A mecanum wheel of 75 mm has ten free rollers set at 45 degrees to its axle. Two identical plates, one turned over, hold the rollers' ends. Design the plate for the wheels of one hand. Datum: the wheel's centre.
- Roller axes: 36 degrees apart, each crossing at a radius of 30.7 mm. Seen from outside the wheel, each roller's outer end leans anticlockwise. Each roller turns on a sleeve clamped by an M2 screw on its axis, between square faces 16.7 mm either way from its middle.
- The plate lies on a spacer whose end is 15.48 mm from the centre. Three M3 screws on a 22 mm circle clamp it.
- The spacer has a centring lip, 14.8 mm across, and on it a round key, 2.8 mm across and 7.5 mm from the centre, opposite one screw. Both plates must line up by it.
- Stay within a radius of 36.5 mm, clear of the floor.
- Load on one roller's end: 28 N radially, 17 N along the roller's axis.
- 6,000 a year.

The rollers' ends need ten faces tilted 45 degrees to the wheel. Bending them out of the plate itself avoids ten separate lugs, and 6,000 a year pays for the die. I use 5052-H32, 1.52 mm thick, which takes this bend at an inside radius of one thickness.

Each tab is 8.2 mm wide at its root and has its hole 4.6 mm beyond the bend. Thrust along the roller is the harder load because it bends the tab across its thickness: 17 × 4.6 / 3.16 = 25 MPa at the bend. The worst place is beside the slit's round end, where only 5.9 mm of sheet is left and the lever is 9.1 mm: 17 × 9.1 / 2.27 = 68 MPa. The radial 28 N bends the same neck: across the sheet, because the hole lies off the sheet's plane, by 28 × 2.6 / 2.27 = 32 MPa, and in its plane by 28 × 9.2 / 8.82 = 29 MPa. At worst they add up to 68 + 32 + 29 = 129 MPa. 5052-H32 yields at about 160 MPa, so the plate holds. A slit 1.6 mm wide with a round end frees each tab, so the bend doesn't tear into the disc.

The tab's end is rounded to 2.8 mm about its 2.2 mm hole, which keeps the metal within 36 mm of the centre. The bore is 15 mm, with a 3 mm round notch for the key. Three holes of 3.2 mm take the clamping screws.

CAD program (CadQuery, mm):

```python
"""Wheel plate A."""

import math
import cadquery as cq

WHEEL_W, ROLLERS, ROLLER_ANGLE, ROLLER_PITCH_R = 34, 10, 45, 30.7  # tabs, screws and nuts stay 1.5 above a level floor, and 0.45 when the wheel leans 7 degrees, the most that the car's rocking axle allows
CORE_L = 32.9
END_PLAY = 0.25  # at each end of a roller
SLEEVE_L = CORE_L + 2 * END_PLAY
PLATE_T, PLATE_BEND, PLATE_BORE, PLATE_HOLE = 1.52, 1.52, 15, 3.2
NOTCH_D = 3
TAB_S = SLEEVE_L / 2  # from a roller's middle to its tab
TAB_R, TAB_HOLE, BLADE_R = 2.8, 2.2, 2
SLIT_X, SLIT_Y, SLIT_W = 24.5, 4.8, 1.6
BEND_Z = WHEEL_W / 2 - PLATE_T - PLATE_BEND  # centre of a tab's bend
BEND_Y = (TAB_S - PLATE_BEND) / math.sin(math.radians(ROLLER_ANGLE)) - BEND_Z
TAB_L = (BEND_Z - BEND_Y) * math.sin(math.radians(ROLLER_ANGLE))  # from the bend to the pin
HUB_R, HUB_SCREWS = 11, 3


def turned(point, degrees):
    a = math.radians(degrees)
    return point[0] * math.cos(a) - point[1] * math.sin(a), point[0] * math.sin(a) + point[1] * math.cos(a)


def blade_corners():
    """One blade's flat, from the root of the slit behind it to the root of its own, with both ends of the heel's rounding."""
    step, back, rim = 360 / ROLLERS, SLIT_X - SLIT_W / 2, ROLLER_PITCH_R + TAB_R
    reach = (rim - back * math.cos(math.radians(step))) / math.sin(math.radians(step))
    trim = BLADE_R * math.tan(math.radians(step / 2))
    heel = turned((back, reach), -step)
    return [
        turned((back, SLIT_Y), -step),
        turned((back, reach - trim), -step),
        (rim, heel[1] + trim),
        (rim, BEND_Y),
        (back + SLIT_W, BEND_Y),
        (back + SLIT_W, SLIT_Y),
    ]


def tab_sweep():
    """How far the eye's rim runs round, until it meets the tab's sloping edge."""
    run = ROLLER_PITCH_R - SLIT_X - SLIT_W / 2
    return 180 + math.degrees(math.atan2(TAB_L, run) - math.acos(TAB_R / math.hypot(run, TAB_L)))


def tab_outline():
    """A tab beyond its bend, with the pin's hole at y = TAB_L."""
    inner, outer = (SLIT_X + SLIT_W / 2, 0), (ROLLER_PITCH_R + TAB_R, 0)
    middle, end = [
        (ROLLER_PITCH_R + x, TAB_L + y)
        for x, y in (turned((TAB_R, 0), tab_sweep() / 2), turned((TAB_R, 0), tab_sweep()))
    ]
    return (
        cq.Workplane("XY", origin=(0, BEND_Y, BEND_Z + PLATE_BEND))
        .moveTo(*inner)
        .lineTo(*outer)
        .lineTo(ROLLER_PITCH_R + TAB_R, TAB_L)
        .threePointArc(middle, end)
        .close()
        .moveTo(ROLLER_PITCH_R, TAB_L)
        .circle(TAB_HOLE / 2)
    )


def plate_disc():
    """The wheel plate's flat middle, up to the tabs' bends."""
    corners = blade_corners()
    slit_end = [(SLIT_X, SLIT_Y - SLIT_W / 2), (SLIT_X - SLIT_W / 2, SLIT_Y)]
    disc = cq.Workplane("XY", origin=(0, 0, WHEEL_W / 2)).moveTo(*corners[0])
    for k in range(ROLLERS):
        heel_start, heel_end, rim, inner, slit, bottom, root = [
            turned(point, k * 360 / ROLLERS) for point in corners[1:] + slit_end
        ]
        disc = (
            disc.lineTo(*heel_start)
            .tangentArcPoint(heel_end, relative=False)
            .lineTo(*rim)
            .lineTo(*inner)
            .lineTo(*slit)
            .threePointArc(bottom, root)
        )
    return (
        disc.close()
        .extrude(-PLATE_T)
        .moveTo(0, 0)
        .circle(PLATE_BORE / 2)
        .cutBlind(-PLATE_T)
        .moveTo(-PLATE_BORE / 2, 0)
        .circle(NOTCH_D / 2)
        .cutBlind(-PLATE_T)
        .polarArray(HUB_R, 0, 360, HUB_SCREWS)
        .circle(PLATE_HOLE / 2)
        .cutBlind(-PLATE_T)
    )


hinge = (0, BEND_Y, BEND_Z), (-1, BEND_Y, BEND_Z)
bend = (
    cq.Workplane("XZ", origin=hinge[0])
    .moveTo(SLIT_X + SLIT_W / 2, PLATE_BEND)
    .lineTo(ROLLER_PITCH_R + TAB_R, PLATE_BEND)
    .lineTo(ROLLER_PITCH_R + TAB_R, PLATE_BEND + PLATE_T)
    .lineTo(SLIT_X + SLIT_W / 2, PLATE_BEND + PLATE_T)
    .close()
    .revolve(ROLLER_ANGLE, (0, 0, 0), (-1, 0, 0))
)
tab = bend.union(tab_outline().extrude(PLATE_T).rotate(*hinge, ROLLER_ANGLE))

plate = plate_disc()
for k in range(ROLLERS):
    plate = plate.union(tab.rotate((0, 0, 0), (0, 0, 1), k * 360 / ROLLERS))

result = plate
```
